A cable conduit ends beside an iron housing, close to a swinging oil tube, and its fitting has to be held in one exact place. Datum: the housing's front vertical edge, level with the conduit.

- Conduit axis: parallel to the housing's side, 24 mm out from it.
- Fitting: thread M16 x 1.5, 9 mm long, hexagon 19 mm. It enters from the rear and is held by a nut of 19 mm hexagon and 4 mm height.
- Fixing: two M4 threads in the housing's side, 11 mm behind the edge, 12 mm above and below the datum.
- Nothing may stand ahead of the edge except the nut and the fitting's thread.
- A hand pull of 100 N along the conduit must not bend it for good.
- Oil mist; 120 a year.

An angle with one hole out in front and two at the side is a sheet part: laser-cut S235, 2 mm thick, bent once.

The foot lies on the housing's side and reaches 18 mm back, with two 4.5 mm holes for the M4 screws. The flap stands square to it, its front face level with the housing's edge, and reaches 37 mm out. Its 16.4 mm hole is 24 mm from the housing. That leaves 13 mm of flap beyond the hole's centre, enough to back the 22 mm corners of the hexagon. With 2 mm of sheet and a 4 mm nut, the 9 mm thread is long enough.

The width is 34 mm, for the two screws and the nut. A 100 N pull acts about 23 mm from the foot. The weakest place is across the screw holes, where 25 mm of width is left: 2,300 N mm / 16.7 mm³ = 138 MPa, below the 235 MPa yield.

CAD program (CadQuery, mm):

```python
"""Conduit stay. Its origin is on the housing's front edge, level with the conduit."""

import cadquery as cq

SIDES = (-1, 1)
CLEAR = {3: 3.4, 4: 4.5, 5: 5.5, 6: 6.6, 8: 9}
BLOCK_W = 80
BLOCK_REAR = 56
HALF = BLOCK_W / 2
CONDUIT_X = -64
CONDUIT_Z = 196
STAY_T, STAY_H, STAY_FOOT, STAY_FLAP, STAY_HOLE, STAY_SCREW_Y, STAY_SCREW_APART = 2, 34, 18, 37, 16.4, 67, 24

STAY_SCREWS = [(STAY_SCREW_Y, CONDUIT_Z + side * STAY_SCREW_APART / 2) for side in SIDES]


def bent_angle(flap, foot, thick, height):
    """An angle that is bent to an inside radius of its thickness; its outer corner lies on the origin."""
    return (
        cq.Workplane("XY")
        .polyline([(-flap, 0), (0, 0), (0, foot), (-thick, foot), (-thick, thick), (-flap, thick)])
        .close()
        .extrude(height / 2, both=True)
        .edges(cq.selectors.NearestToPointSelector((0, 0, 0)))
        .fillet(2 * thick)
        .edges(cq.selectors.NearestToPointSelector((-thick, thick, 0)))
        .fillet(thick)
    )


stay = bent_angle(STAY_FLAP, STAY_FOOT, STAY_T, STAY_H)
stay = (
    stay.copyWorkplane(cq.Workplane("XZ"))
    .pushPoints([(CONDUIT_X + HALF, 0)])
    .hole(STAY_HOLE, STAY_T)
)
stay = (
    stay.copyWorkplane(cq.Workplane("YZ"))
    .pushPoints([(y - BLOCK_REAR, z - CONDUIT_Z) for y, z in STAY_SCREWS])
    .hole(CLEAR[4], STAY_T)
)

result = stay
```
